A floor-scrubbing robot has two upright side frames, whose inner faces stand 404 mm apart. This cross member ties them together in four places, front, rear and twice at the top, and carries covers and small brackets. From the centre of its outer face, M4 screws arrive at ±14 mm across and at ±60 and ±150 mm along. At each end, two M5 screws come through the side frame, at ±14 mm across and 18 mm behind the outer face. It must carry somebody leaning on the hood: 300 N on one member, shared between its two ends at the ±150 mm positions. It lives inside the covers in damp air. We need 8,000 a year.

One piece has to serve four places, so it carries the full hole pattern everywhere, even where some holes stay empty. It is a 50 mm wide strip of 3 mm S235, laser-cut, with a 30 mm leg bent down at each end to lie against the side frames, 404 mm over the legs.

A 3 mm sheet gives an M4 or M5 thread few turns, so the holes are sized for clinch nuts: eight of 5.4 mm for M4 in the face and two of 6.4 mm for M5 in each leg. The legs' screws then go in from outside.

Under load, 150 N acts 52 mm from each frame, or 7.8 N m. Two holes leave 39.2 mm of width there, so the stress is 7,800 / (39.2 × 3² / 6) = 133 MPa, under the 235 MPa yield. Powder coat keeps off rust.

The model, in CadQuery:

```python
"""Rail."""

import cadquery as cq

FRAME_Y = 205
FRAME_T = 3
LEG = 30
INNER_Y = FRAME_Y - FRAME_T
LEG_HOLE = 18
RAIL_W, RAIL_ROW, RAIL_HOLES = 50, 14, (60, 150)
CLINCH = {4: (7.9, 2, 5.4), 5: (8.7, 2, 6.4), 6: (11, 4, 8.7)}  # self-clinching nuts: across, high, and the hole in the sheet


def channel(half, leg, t, width):
    """A U whose web's outer face lies at z = 0, with legs downward, bent at a radius of one thickness."""
    outer = (
        cq.Workplane("XY", origin=(0, 0, -leg))
        .box(width, 2 * half, leg, centered=(True, True, False))
        .edges("|X and >Z")
        .fillet(2 * t)
    )
    inner = (
        cq.Workplane("XY", origin=(0, 0, -leg))
        .box(width, 2 * (half - t), leg - t, centered=(True, True, False))
        .edges("|X and >Z")
        .fillet(t)
    )
    return outer.cut(inner)


web_holes = (
    cq.Workplane("XY")
    .pushPoints([(x, y * side) for x in (RAIL_ROW, -RAIL_ROW) for y in RAIL_HOLES for side in (1, -1)])
    .circle(CLINCH[4][2] / 2)
    .extrude(-5)
)

leg_holes = (
    cq.Workplane("XZ")
    .pushPoints([(side * RAIL_ROW, -LEG_HOLE) for side in (1, -1)])
    .circle(CLINCH[5][2] / 2)
    .extrude(210, both=True)
)

rail = channel(INNER_Y, LEG, FRAME_T, RAIL_W).cut(web_holes).cut(leg_holes)

result = rail
```
